This arm lies across a press shop's floor and carries an insulated touch plate under a loop of steel strip; 120 a year. It starts at a vertical steel flange, the datum, with its axis 35 mm above the floor and 9 degrees off square to the flange, and rests on a foot 20 tall centred 1745 along. Two plastic bushes with 14 mm stems pass down through it at 1640 and 1850, their 50 mm shoulders bearing on top at 50 above the floor, and it must survive a 1000 N boot halfway to the foot.

Foot and bushes fix the height at 30 mm, so the load has to be met with width and wall. A 60 x 30 x 3 mm tube in S235 has a section modulus of 4.68 cm³. The boot bends it with 3/16 × 1000 × 1.745 = 327 N m at the flange, which is 70 MPa, and it sags about 3 mm, well short of the floor.

The 60 mm width also gives the bushes a full seat: between its rounded edges the top is 52 mm flat, for shoulders of 50.

It is stock tube, sawn square at 1900 mm and mitred 9 degrees at the other end, so it meets the flange without a gap for welding. The holes for the stems are 15 mm through both walls, which leaves 0.5 mm all round. A 12 mm hole goes through the top wall at 1055.

The part in CadQuery (millimetres):

```python
"""Sensor arm."""

import math

import cadquery as cq

SENSOR_SKEW = 9
SENSOR_L = 1900
SENSOR_POSTS, SENSOR_TUBE = (1640, 1850), (60, 30, 3, 4)  # the tube: width, height, wall, corner
INSULATOR_STEM = 14
SENSOR_EYE = 1055


def bar(width, height, corner):
    """A bar along x with rounded corners."""
    return (
        cq.Workplane("YZ", origin=(-10, 0, 0))
        .rect(width, height)
        .extrude(SENSOR_L + 10)
        .edges("|X")
        .fillet(corner)
    )


width, height, wall, corner = SENSOR_TUBE
skew = width * math.tan(math.radians(SENSOR_SKEW))
skew_cut = (
    cq.Workplane("XY")
    .polyline([(-20, -width), (-skew, -width), (skew, width), (-20, width)])
    .close()
    .extrude(height, both=True)
)

arm = (
    bar(width, height, corner)
    .cut(bar(width - 2 * wall, height - 2 * wall, corner - wall))
    .cut(skew_cut)
    .copyWorkplane(cq.Workplane("XY", origin=(0, 0, height / 2)))
    .pushPoints([(x, 0) for x in SENSOR_POSTS])
    .hole(INSULATOR_STEM + 1)
    .pushPoints([(SENSOR_EYE, 0)])
    .hole(12, wall)
)

result = arm
```
